A wheel of a construction toy stands off from the body on three rods. This disc joins those rods to the driven bush. z = 0 is the bush's shoulder, and +z points to the wheel.

- Bush: a cone 5.4 mm across at z = 0, widening by 0.6° a side toward the body. Three flats run along its last 4.7 mm and lean in by the same 0.6°, from 2.2 mm off the axis to 2.15 mm at z = 0.
- Beyond it, a 3.55 mm split pin reaches z = 5.2; its barbs catch at z = 4.2.
- Rods: three on a 5.6 mm radius, with 4.5 mm shoulders at z = 5 and the same split pins pointing to -z.
- A bracket on the body ends at z = -0.5, but leaves 9 mm of radius round the bush.
- Torque 4.1 mN m; bending about 20 N mm from the toy's weight.
- The rim should serve other builds as a coarse 12-tooth gear, up to 28 mm across.
- 400,000 a year.

Everything wide stays in front of z = 0, clear of the bracket. Only a 7.5 mm socket reaches back, 4.5 mm along the bush. Its three flats take the torque and its length takes the wheel's bending, so the snap in the middle only has to stop the disc from walking off.

The plate is 5 mm thick, as the split pins need. Each rod hole has a wide mouth where the barbs spring out. Grooves along the socket keep room for the pins' tips.

The 12 teeth reach 26.4 mm across and fill half the thickness. The back is cored to a 1.4 mm web, with ribs left round the rod holes, which lessens sink marks and cooling time. The teeth are still 2.5 mm thick and the rim outside each rod hole about 2.9 mm, twice the web, so these spots set the cooling time and may sink a little. ABS is stiff and holds its size. The mould opens along the axis, with the teeth in one half and the socket and coring in the other, so it needs no slides.

The model, in build123d:

```python
"""Toothed disc. Teeth from z = 0, the rods' face at z = LINK, the socket for the bush below."""

import math
from build123d import *

HOLE = 3.6
LINK = 5  # thickness of every link
SLIP = 0.05  # a pin is this much smaller than its hole
BARB = (0.3, 1.8, 1)  # height over the hole's edge, width, length
MOUTH = 0.8  # depth of a link's mouth, to the straight bore
SHOULDER = 4.5  # stops on the link's face, 0.15 round its mouth
PLAY = 0.2  # running clearance
LEAD = 0.2  # chamfer at a hole's mouth
WALL = 1.3
DRAFT = 1
DEEP_DRAFT = 0.5  # on tall ribs and posts
WEB = 1.4
ROD_R = 5.6  # circle of the three rods
DISC_X = 24.5  # from the toy's middle to z = 0
DISC_TEETH = 12
DISC_TIP_R, DISC_ROOT_R, DISC_BOSS_R = 13.2, 10.4, 9.8
DISC_TOOTH = (3.9, 2.1)  # width at root and tip
DISC_SOCKET = (7.5, 4.5)  # diameter, length
BOSS_R = 2.9
BUSH_D, BUSH_TAPER = 5.4, 0.6  # at the disc; degrees a side
BUSH_FLAT = 2.2  # from the axis


def slope(length, angle):
    return length * math.tan(math.radians(angle))


def polygon(*points):
    """A face through the corners, given either way round."""
    turn = sum(a[0] * b[1] - a[1] * b[0] for a, b in zip(points, points[1:] + points[:1]))
    return Face(Wire.make_polygon(points if turn > 0 else points[::-1]))


def drafted(sketch, z0, z1, draft=DRAFT):
    """The sketch extruded from z0 to z1, up or down, narrowing by the draft."""
    with BuildPart() as prism:
        extrude(sketch, abs(z1 - z0), taper=draft)
        if z1 < z0:
            mirror(about=Plane.XY, mode=Mode.REPLACE)
    return prism.part.moved(Pos(0, 0, z0))


def turned(*profile):
    """A round body through (radius, z) corners, closed along the z axis."""
    return Solid.revolve(Plane.XZ * polygon((0, profile[0][1]), *profile, (0, profile[-1][1])), 360, Axis.Z)


def post(r, z0, z1, draft=DRAFT):
    return turned((r, z0), (r - slope(abs(z1 - z0), draft), z1))


def mouth(z0, z1):
    """Corners of a link's mouth at z0, with the slope that a pin's barbs bear on."""
    way, r = math.copysign(1, z1 - z0), HOLE / 2
    return [(r + BARB[0], z0), (r + BARB[0], z0 + way * (MOUTH - BARB[0])), (r, z0 + way * MOUTH)]


def link_hole(z0, z1):
    """The kit's hole through a link; either mouth takes a pin's barbs."""
    return turned(*mouth(z0, z1), *mouth(z1, z0)[::-1])


def stop_hole(z0, z1):
    """The same with a mouth at z1 only; the face at z0 stops a slim shoulder."""
    return turned((HOLE / 2 + LEAD / 2, z0), (HOLE / 2, z0 + math.copysign(LEAD, z1 - z0)), *mouth(z1, z0)[::-1])


def bush_r(x):
    """Radius of the bush at x from the toy's middle; it is one slim cone up to the disc."""
    return BUSH_D / 2 + slope(DISC_X - x, BUSH_TAPER)


def bush_seat(room=0.0):
    """The end of that cone with its three flats, up to z = 0."""
    length = DISC_SOCKET[1] + PLAY
    with BuildSketch() as seat:
        Circle(bush_r(DISC_X - length) + room / 2)
        RegularPolygon(BUSH_FLAT + room / 2, 3, major_radius=False, rotation=60, mode=Mode.INTERSECT)
    return drafted(seat.sketch, -length, 0, BUSH_TAPER)


mid, (root, tip) = LINK / 2, DISC_TOOTH
with BuildSketch() as teeth:
    Circle(DISC_ROOT_R)
    with PolarLocations(0, DISC_TEETH):
        add(polygon((DISC_BOSS_R, -root / 2), (DISC_ROOT_R + 0.8, -root / 2 + 0.2), (DISC_TIP_R, -tip / 2), (DISC_TIP_R, tip / 2), (DISC_ROOT_R + 0.8, root / 2 - 0.2), (DISC_BOSS_R, root / 2)))
with BuildSketch() as coring:
    Circle(DISC_BOSS_R - WALL)
    Circle(DISC_SOCKET[0] / 2 + 0.3, mode=Mode.SUBTRACT)
    with PolarLocations(ROD_R, 3):
        Rectangle(8, 2 * BOSS_R, mode=Mode.SUBTRACT)
with BuildPart() as disc:
    extrude(teeth.sketch, mid, taper=DRAFT)
    add(turned((DISC_BOSS_R, mid), (DISC_BOSS_R - 0.05, LINK - 0.5), (DISC_BOSS_R - 0.55, LINK)))
    extrude(coring.sketch, LINK - WEB, taper=DRAFT, mode=Mode.SUBTRACT)
    add(post(DISC_SOCKET[0] / 2, 0, -DISC_SOCKET[1], DEEP_DRAFT))
    add(bush_seat(SLIP), mode=Mode.SUBTRACT)
    add(turned((BUSH_D / 2 + LEAD, -DISC_SOCKET[1]), (BUSH_FLAT - LEAD, 1 - DISC_SOCKET[1])), mode=Mode.SUBTRACT)
    add(stop_hole(0, LINK), mode=Mode.SUBTRACT)
    with PolarLocations(ROD_R, 3):
        add(link_hole(0, LINK), mode=Mode.SUBTRACT)
        add(post(SHOULDER / 2, -DISC_SOCKET[1], 0), mode=Mode.SUBTRACT)

result = disc.part
```
